Keep dirt out of an open hydraulic coupler, and don't let users lose what does it. The coupler's free end is a plain 26 mm neck, 21 mm long. Measured from that end inward, a 33 mm screw sleeve covers 21 to 46 mm, and behind it another 4.5 mm of bare 26 mm neck shows before a hexagon. The closure is pushed on and pulled off with gloves, outdoors, and must hang on the coupler while a hose is connected. Order quantity: 1,500 a year.

A cap, a strap and a ring can be one soft moulding, so there is nothing to assemble. I choose TPU, which stretches and stands bending.

The cup is 20 mm deep, just short of the sleeve. Its bore is 25.6 mm, 0.4 mm under the neck, so it holds by its own grip. The end disc is 35 mm wide, which gives a glove an edge to pull on.

The ring sits in the short bare length behind the sleeve. It is 2.5 mm thick to fit there, and its 26.5 mm hole turns freely on the neck. To get there it stretches by a quarter over the 33 mm sleeve, which this material allows.

A strap 10.5 mm wide and 2.5 mm thick joins the two in a wide U that clears the sleeve. The thin, even sections suit the mould, which needs a side core for the cup.

CAD program (CadQuery, mm):

```python
"""Dust cap. A cup, a strap and a tether ring in one soft moulding; the strap hangs toward +x.

z = 0 is the cup's mouth and +z points outward; the coupler's free end is at z = 20.
SLEEVE_AT and COUPLER_L are measured from the coupler's other end, 73 mm behind the free one.
"""

import cadquery as cq

EDGE = 0.5
NECK_D = 26
SLEEVE_AT = 27
COUPLER_L = 73
DUST_GRIP, DUST_OD, DUST_L = 0.4, 31, 20
DUST_RIM_D = 35
STRAP_T = 2.5
STRAP_W = 10.5
STRAP_DROP = 24
DUST_AT = COUPLER_L - DUST_L
TETHER_Z = SLEEVE_AT - STRAP_T - EDGE - DUST_AT
TETHER_ID = NECK_D + EDGE


def band(d0, d1, z, width):
    """A ring that starts at z."""
    return cq.Workplane("XY", origin=(0, 0, z)).circle(d1 / 2).circle(d0 / 2).extrude(width)


top, bore = DUST_L + STRAP_T, NECK_D - DUST_GRIP
middle, bend_r = (top + TETHER_Z) / 2, (top - TETHER_Z) / 2

cap = (
    cq.Workplane("XZ")
    .moveTo(0, top)
    .lineTo(STRAP_DROP, top)
    .threePointArc((STRAP_DROP + bend_r, middle), (STRAP_DROP, TETHER_Z))
    .lineTo(0, TETHER_Z)
    .lineTo(0, TETHER_Z + STRAP_T)
    .lineTo(STRAP_DROP, TETHER_Z + STRAP_T)
    .threePointArc((STRAP_DROP + bend_r - STRAP_T, middle), (STRAP_DROP, DUST_L))
    .lineTo(0, DUST_L)
    .close()
    .extrude(STRAP_W / 2, both=True)
)
for z in DUST_L, TETHER_Z:
    cap = cap.union(cq.Workplane("XY", origin=(0, 0, z)).circle(DUST_RIM_D / 2).extrude(STRAP_T))
cap = (
    cap.edges("|Z")
    .filter(lambda e: 0 < e.Center().x < DUST_RIM_D / 2 and abs(e.Center().y) > 1)
    .fillet(STRAP_W / 2)
)
cap = cap.union(band(bore, DUST_OD, 0, DUST_L))
cap = cap.cut(cq.Workplane("XY", origin=(0, 0, TETHER_Z)).circle(TETHER_ID / 2).extrude(STRAP_T))

result = cap
```
